A suction cup has to reach 60 mm into a recess 30 mm across, and this rigid tube carries it there from the gripper's head and leads the vacuum up through a passage of at least 4 mm. The head has a G1/8 port with 5.3 mm of full thread and is sealed by a flat washer, 10 x 14 x 1.5 mm. At the lower end a fitting screws in with a G1/8 stud 6.4 mm long, which begins with a plain land 9.73 mm round and 0.6 mm high, and is sealed by a 9.5 x 1 mm O-ring under a 15 mm collar; fitting and cup add 18.7 mm, of which the lip gives 2.8 mm, and they pull with 18 N along and 8.5 N across at the lip. Joints are tightened to 1.5 N m, mass counts on the robot, and 3,000 are made a year.

Reach sets the length. With a 48 mm tube the lip stands 1.5 + 48 + 18.7 = 68.2 mm below the head, and still 65.4 mm when it is pressed in.

It is turned from 14 mm 6061-T6 bar. The bar's own diameter matches the washer and stays as it is, which saves a cut. The tube weighs about 17 g.

The upper stud is 6.5 mm long, so 5 mm enter the head past the washer. It is also the weakest section: 8.5 N x 68 mm on 55 mm³ gives 11 MPa, which leaves room for a 5 mm bore.

The lower socket has thread to 8.5 mm, more than the fitting's stud needs. A recess 12.2 mm wide and 0.8 mm deep squeezes the O-ring 20 % and lets the collar bear on metal. Two flats, 12 mm apart and 7 mm long, take a spanner near the head.

The model, in OpenSCAD:

```openscad
// Stem.

$fn = 96;

G18_D = 9.728;
G18_DRILL = 8.8;
DRILL_POINT = 118;
LEAD_IN = 0.15;  // countersink of a tapped mouth, beyond the major radius
STEM_D = 14;
STEM_L = 48;
STEM_EDGE = 0.4;
STEM_FLATS = 12;
STEM_FLAT_FROM = 4.5;
STEM_FLAT_W = 7;
STEM_STUD_L = 6.5;
THREAD_EDGE = 0.6;
STEM_BORE_D = 5;
SOCKET_THREAD_DEPTH = 8.5;
SOCKET_DRILL_DEPTH = 10.5;
RECESS_D = 12.2;  // for the cup fitting's O-ring
RECESS_DEPTH = 0.8;

// Length of a drill's or countersink's cone.
function point_depth(d, angle = DRILL_POINT) = d / 2 / tan(angle / 2);

// A round piece, revolved from its outline: corners [diameter, z].
module revolved(outline) {
    rotate_extrude()
        polygon([for (p = outline) [p[0] / 2, p[1]]]);
}

end = -STEM_L;

difference() {
    revolved([
        [STEM_BORE_D, STEM_STUD_L],
        [G18_D - 2 * THREAD_EDGE, STEM_STUD_L],
        [G18_D, STEM_STUD_L - THREAD_EDGE],
        [G18_D, 0],
        [STEM_D - 2 * STEM_EDGE, 0],
        [STEM_D, -STEM_EDGE],
        [STEM_D, end + STEM_EDGE],
        [STEM_D - 2 * STEM_EDGE, end],
        [RECESS_D, end],
        [RECESS_D, end + RECESS_DEPTH],
        [G18_D + 2 * LEAD_IN, end + RECESS_DEPTH],
        [G18_D, end + RECESS_DEPTH + LEAD_IN],
        [G18_D, end + SOCKET_THREAD_DEPTH],
        [G18_DRILL, end + SOCKET_THREAD_DEPTH],
        [G18_DRILL, end + SOCKET_DRILL_DEPTH],
        [STEM_BORE_D, end + SOCKET_DRILL_DEPTH + point_depth(G18_DRILL - STEM_BORE_D)]
    ]);

    // spanner flats
    for (side = [0, 1])
        mirror([side, 0, 0])
            translate([STEM_FLATS / 2, -STEM_D / 2, -STEM_FLAT_FROM - STEM_FLAT_W])
                cube([STEM_D / 2, STEM_D, STEM_FLAT_W]);
}
```
